Design the lower half of a robot vacuum's drawer for 300 ml of dust and 230 ml of water. Datum: floor and robot centre; y is forward.

- Bay: starts at y −38, 127 wide, each side opening by 5° as far as y −98; then 240 wide, back to the robot's round rear, R160. Its floor is at z 14.9 under the nose; a mop hangs below z 17 behind.
- The top half joins at z 43, watertight for life.
- Dust inlet at the front: 60 wide, z 24 to 37, shut by a 64 mm hinged flap when the fan stops.
- Air outlet in the right wall: 33 long about y −69, z 19.5 to 31.
- Rear latch: 32 wide, 3.5 down, on a spring at y −151.5.
- Drip valves for 4 mm holes in a 3 mm floor at (±24, −130).
- Mop clips at (±47.5, −134) and (±82, −106).

Owners should see the contents, and will drop it full. 50,000 a year.

Seeing the contents and surviving a fall point to polycarbonate, here tinted smoke. Walls and floor are 2 mm, injection moulded in a polished tool that parts at the joint, with slides for the inlet, the outlet and the front clips' pockets. The flap's seat thickens the wall under the inlet to as much as 3.8 mm.

Solid walls beside the latch would be 4.1 mm thick at the joint and 4.7 at the floor, which would sink and slow the cycle. So the grooves for the latch's rails run down to the floor, and behind them a recess on each side reaches out to x ±18.6, from y −144.6 to −156.5. That leaves 2.0 mm of wall to the water at the joint and 2.6 at the floor, a rib of 1.5 mm that holds the rail, and a lip of 2 mm at the rear. Two ribs on the front wall of the latch's well, up to z 35.7, stop the latch after its 3.5 mm. The top half has the same thick walls, and I ask its designer for the same recesses, from the joint up to z 64.5. The flap's seat needs its 3.8 mm for the lean, and then sets the cycle.

For a seal that lasts I weld the halves by ultrasound. A tongue 0.95 mm wide and 1 mm high runs closed round the water, the wells of the rear mop clips and the air shaft, and along the front and sides of the dust chamber. As moulded it carries a small ridge that melts first.

The nose's sides follow the bay's 5°, so a gasket at the outlet is pressed only at the end of the push and does not rub all the way. A walled shaft inside leads the clean air down to the outlet. The flap's seat leans 5°, so its own weight shuts it.

Collars thicken the floor to 3 mm at the valves, and roofs keep the front clips' barbs out of the water. A peg centres the latch's spring.

The part in CadQuery (millimetres):

```python
"""Container base, drawn as welded. As moulded, the tongue carries an energy director, which the ultrasonic weld melts down into it; set welded = False to draw it for the mould."""

import math
import cadquery as cq

DRAFT = 0.7
SLOPE = math.tan(math.radians(DRAFT))
CORNER_R = 1
THIN = 2  # walls and floor
INLET = (30, 24, 37)  # half width and heights of the dust inlet
BIN_R, BIN_X, BIN_Z = 159.6, 119.5, (17, 43, 67)
NOSE_Y = -38
SHOULDER_Y = -98
DUST_Y = -121
NOSE_X = 63
NOSE_LOW = 15
WEDGE = 5
WELD_TONGUE, DIRECTOR = (0.95, 1), (0.6, 0.5)  # width and height of the tongue as welded, and of its energy director before
LATCH_X = 16
LATCH_TRAVEL = 3.5
LATCH_STOP = (14, 39.18)  # x of the ribs that stop the latch, and the height of its underside over them at rest
LATCH_RELIEF = (-156.5, -144.6)  # rear and front of the recesses that thin the walls beside the latch
LATCH_Y, LATCH_RAIL = (-140.2, -142.7), (18.2, 39.5, 64.5)
LATCH_SPRING_Y, LATCH_MOUTH_Y = -151.5, -155.6
FLAP = (64, 17, 1, 1.6)
FLAP_Z = 39.2
FLAP_LEAN = 5
OUTLET_Y, OUTLET, SUMP = -69, (17, 19.5, 31), (12, 36)  # half length and heights; the shaft that leads down to it
VALVE_AT, CLIP_AT, FRONT_CLIP_AT = (24, -130), (47.5, -134), (82, -106)


def rect(x0, x1, y0, y1, r=0):
    sketch = cq.Sketch().polygon([(x0, y0), (x1, y0), (x1, y1), (x0, y1), (x0, y0)])
    return sketch.vertices().fillet(r) if r else sketch


def patch(at, w, h, r=0):
    return rect(at[0] - w / 2, at[0] + w / 2, at[1] - h / 2, at[1] + h / 2, r)


def prism(sketch, z0, z1, draft=DRAFT):
    """The sketch extruded from z0, where it has its size, to z1, with draft."""
    return cq.Workplane("XY", origin=(0, 0, z0)).placeSketch(sketch).extrude(z1 - z0, taper=draft)


def pocket(sketch, mouth, floor, r=CORNER_R):
    """A drafted hollow, rounded between its walls and its floor."""
    return prism(sketch, mouth, floor).faces("<Z").edges().fillet(r)


def rod(d, z0, z1, at=(0, 0)):
    return cq.Workplane("XY", origin=(at[0], at[1], z0)).circle(d / 2).extrude(z1 - z0)


def peg(d, z0, z1, at=(0, 0)):
    """A drafted round feature that is d across at its narrow end, z1."""
    return cq.Workplane(obj=cq.Solid.makeCone(d / 2 + SLOPE * (z1 - z0), d / 2, z1 - z0, cq.Vector(at[0], at[1], z0)))


def pair(shape):
    return shape.union(shape.mirror("YZ"))


nose_x = lambda y: NOSE_X + (NOSE_Y - y) * math.tan(math.radians(WEDGE))
OUTLET_FRAME = cq.Location((nose_x(OUTLET_Y), OUTLET_Y, 0), (0, 0, 1), WEDGE)  # x out of the container's right wall
flap_seat = lambda z: NOSE_Y - THIN - (FLAP_Z + 2 - z) * math.tan(math.radians(FLAP_LEAN))
FLAP_HINGE = (flap_seat(FLAP_Z) - FLAP[3] / 2 - 0.02, FLAP_Z)


def nose_plan(inset, rear, r):
    y = NOSE_Y - inset
    back, front = nose_x(rear) - inset, nose_x(y) - inset
    return cq.Sketch().polygon([(-back, rear), (back, rear), (front, y), (-front, y), (-back, rear)]).vertices().fillet(r)


def water_plan(grow=0):
    """The room for the water, without the wells for the rear clips that stand in it."""
    lean = math.cos(math.radians(WEDGE))
    reach, side, front = BIN_R - THIN - 1.5, BIN_X - THIN - 1.5, SHOULDER_Y - THIN - 1.5
    latch, rear = LATCH_RAIL[0] + 2.4, DUST_Y - THIN + 4
    a, b = (-math.degrees(math.acos(x / reach)) for x in (latch + 1.5, side))
    # the arcs of the right half: centre, radius, and the angles from which and to which they run
    right = [
        (latch - 2, LATCH_Y[0] + 0.4, 2 - grow, 90, 0),
        (latch + 1.5, reach * math.sin(math.radians(a)), 1.5 + grow, -180, a),
        (0, 0, BIN_R - THIN + grow, a, b),
        (side, reach * math.sin(math.radians(b)), 1.5 + grow, b, 0),
        (side + max(grow, 0), front + max(grow, 0), 1.5 + min(grow, 0), 0, 90),
        (nose_x(front) + 1.5 / lean, front, 1.5 + grow, 90, 180 + WEDGE),
        (nose_x(rear) - 4 / lean, rear, 4 - grow, WEDGE, -90),
    ]
    left = [(-x, y, r, 180 - t1, 180 - t0) for x, y, r, t0, t1 in reversed(right)]
    path, here = cq.Workplane("XY"), None
    for x, y, r, t0, t1 in right + left:
        start, middle, end = (
            (x + r * math.cos(math.radians(t)), y + r * math.sin(math.radians(t))) for t in (t0, (t0 + t1) / 2, t1)
        )
        if here is None:
            path = path.moveTo(*start)
        elif math.dist(here, start) > 1e-6:
            path = path.lineTo(*start)
        path = path.threePointArc(middle, end)
        here = end
    return cq.Sketch().face(path.close().val())


def well_plan(grow=0):
    """The outside of the right well for a rear clip; it shrinks as the water grows."""
    return patch(CLIP_AT, 15 - 2 * grow, 14 - 2 * grow, 2.5 - grow)


def dust_plan(grow=0):
    return nose_plan(THIN - grow, DUST_Y - grow, r=2 + grow)


def sump_plan(grow=0):
    """The shaft in which the clean air goes down from the filter to the outlet."""
    return patch((-THIN - SUMP[0] / 2, 0), SUMP[0] + 2 * grow, SUMP[1] + 2 * grow, 1.5 + grow).moved(OUTLET_FRAME)


def water_pocket(mouth, floor):
    inset = SLOPE * (mouth - floor)
    hollow = (
        cq.Workplane("XY", origin=(0, 0, mouth))
        .placeSketch(water_plan(), water_plan(-inset).moved(cq.Location((0, 0, floor - mouth))))
        .loft(ruled=True)
    )
    return hollow.cut(pair(prism(well_plan(-inset), floor, mouth))).faces("<Z").edges().fillet(CORNER_R)


def weld_lines(start, end, z0, z1):
    """Bands in the walls, from start to end off their inner face: one closed round the water, one round each well for a rear clip, and those round dust and sump."""

    def ring(outer, inner):
        return prism(outer, z0, z1, 0).cut(prism(inner, z0, z1, 0))

    nose = ring(dust_plan(end), dust_plan(start)).intersect(prism(rect(-100, 100, SHOULDER_Y + 0.5, 0), z0, z1, 0))
    return [
        ring(water_plan(end), water_plan(start)),
        pair(ring(well_plan(start), well_plan(end))),
        nose.union(ring(sump_plan(end), sump_plan(start))),
    ]


def latch_pocket(z):
    return prism(rect(-LATCH_X - 0.5, LATCH_X + 0.5, -170, LATCH_Y[0] + 0.4), BIN_Z[1], z)


def latch_groove(z):
    return prism(rect(-LATCH_RAIL[0] - 0.4, LATCH_RAIL[0] + 0.4, LATCH_Y[1] - 0.4, LATCH_Y[0] + 0.4), BIN_Z[1], z)


def latch_relief(z):
    """The recesses behind the grooves; they leave a rib to hold each rail, and a lip at the rear."""
    return prism(rect(-LATCH_RAIL[0] - 0.4, LATCH_RAIL[0] + 0.4, *LATCH_RELIEF), BIN_Z[1], z)


def bin_windows(reach=3):
    """The dust inlet and the air outlet, drawn out so far ahead and to the right."""
    width, bottom, top = INLET
    inlet = cq.Workplane("XZ", origin=(0, NOSE_Y + reach, 0)).placeSketch(rect(-width, width, bottom, top, 0.6)).extrude(6 + reach)
    (half, low, high), wall = OUTLET, nose_x(OUTLET_Y)
    outlet = (
        cq.Workplane("YZ", origin=(wall - THIN - 2, 0, 0))
        .placeSketch(rect(OUTLET_Y - half + 0.6, OUTLET_Y + half - 0.6, low, high, 0.6))
        .extrude(THIN + 2 + reach)
    )
    return [inlet, outlet]


def flap_slot(z0, z1):
    """The right slot for the flap's pins, which widens from z0 up to z1."""
    wider = SLOPE * (z1 - z0)
    return prism(
        rect(FLAP[0] / 2 - 1 - wider, FLAP[0] / 2 + 5 + wider,
             FLAP_HINGE[0] - FLAP[3] / 2 - 0.2 - wider, FLAP_HINGE[0] + FLAP[3] / 2 + 0.15 + wider),
        z1, z0)


def clip_pocket(reach=1):
    """The room for the barbs of the right front clip, open toward the bay."""
    (x, y), floor = FRONT_CLIP_AT, BIN_Z[0] + THIN
    length = SHOULDER_Y + reach - (y - 5)
    wider = SLOPE * length
    return (
        cq.Workplane("XZ", origin=(0, SHOULDER_Y + reach, 0))
        .placeSketch(rect(x - 5.5 - wider, x + 5.5 + wider, floor + 0.04 - wider, floor + 4 + wider))
        .extrude(length, taper=DRAFT)
    )


welded = True

(low, seam, _), (wide, high) = BIN_Z, WELD_TONGUE
floor, dust_floor = low + THIN, NOSE_LOW + THIN

# the tank, round and chamfered at the rear, and the nose
rise = (1.5 - SLOPE * (seam - low)) / (1 - SLOPE)
drum = (
    cq.Workplane("XZ")
    .polyline([(0, low), (BIN_R - 1.5, low), (BIN_R - 1.5 + rise, low + rise), (BIN_R, seam), (0, seam)])
    .close()
    .revolve(360, (0, 0, 0), (0, 1, 0))
)
base = prism(rect(-BIN_X, BIN_X, -170, SHOULDER_Y, 2), seam, low).intersect(drum)
base = base.union(prism(nose_plan(0, DUST_Y - THIN, r=4), seam, NOSE_LOW))
base = (
    base.cut(water_pocket(seam, floor))
    .cut(pocket(dust_plan(), seam, dust_floor))
    .cut(pair(prism(patch(CLIP_AT, 11, 10, 1), seam, floor)))
)

# the sump's walls; the flap's leaning seat and the ears for its pins
sump = prism(
    rect(-THIN - SUMP[0] - THIN - 0.3, -1, -SUMP[1] / 2 - THIN - 0.3, SUMP[1] / 2 + THIN + 0.3).moved(OUTLET_FRAME),
    dust_floor - 1, seam)
seat = (
    cq.Workplane("YZ", origin=(-FLAP[0] / 2 - 1, 0, 0))
    .polyline([
        (NOSE_Y - 1, dust_floor - 1), (NOSE_Y - 1, FLAP_Z + 2), (flap_seat(FLAP_Z + 2), FLAP_Z + 2),
        (flap_seat(dust_floor), dust_floor), (flap_seat(dust_floor) - 2, dust_floor), (flap_seat(dust_floor) - 2, dust_floor - 1),
    ])
    .close()
    .extrude(FLAP[0] + 2)
    .edges(cq.selectors.NearestToPointSelector((0, flap_seat(dust_floor), dust_floor)))
    .fillet(CORNER_R)
)
ears = pair(prism(rect(FLAP[0] / 2, FLAP[0] / 2 + 2.9, FLAP_HINGE[0] - 3, NOSE_Y - 1), dust_floor - 1, seam - 0.2))
base = base.union(sump).union(seat).union(ears)
base = base.cut(pocket(sump_plan(), seam, dust_floor)).cut(pair(flap_slot(FLAP_Z - FLAP[3] / 2 - 0.03, seam)))

melt = 0 if welded else DIRECTOR[0] * DIRECTOR[1] / 2 / wide
for band in weld_lines(0, wide, seam - 0.5, seam + high - melt):
    base = base.union(band)
if not welded:
    for band in weld_lines(wide / 2 - DIRECTOR[0] / 4, wide / 2 + DIRECTOR[0] / 4, seam, seam + high - melt + DIRECTOR[1]):
        base = base.union(band)

latch_mouth = prism(rect(-LATCH_X - 0.2, LATCH_X + 0.2, -170, LATCH_MOUTH_Y), low - 1, floor + 1, 0)
for hollow in (latch_pocket(floor), latch_groove(floor), latch_relief(floor), latch_mouth, *bin_windows()):
    base = base.cut(hollow)

# peg for the latch's spring, ribs that stop the latch, collars for the drip valves, roofs over the front clips
x, y = FRONT_CLIP_AT
base = (
    base.union(peg(4.6, floor - 1, floor + 4, (0, LATCH_SPRING_Y)))
    .union(pair(prism(patch((LATCH_STOP[0], LATCH_Y[0] - 0.8), 1.6, 4), floor - 1, LATCH_STOP[1] - LATCH_TRAVEL)))
    .union(pair(rod(8, floor - 1, floor + 1, VALVE_AT)))
    .union(pair(prism(rect(x - 7.5, x + 7.5, y - 7, SHOULDER_Y - 1), floor - 1, floor + 6)))
)
base = (
    base.cut(rod(2, floor, floor + 5, (0, LATCH_SPRING_Y)))
    .cut(pair(rod(4, low - 1, floor + 2, VALVE_AT)))
    .cut(pair(clip_pocket()))
)
for at in (CLIP_AT, FRONT_CLIP_AT):
    base = base.cut(pair(prism(patch(at, 8.6, 7), low - 1, floor + 0.5, 0)))

result = base
```
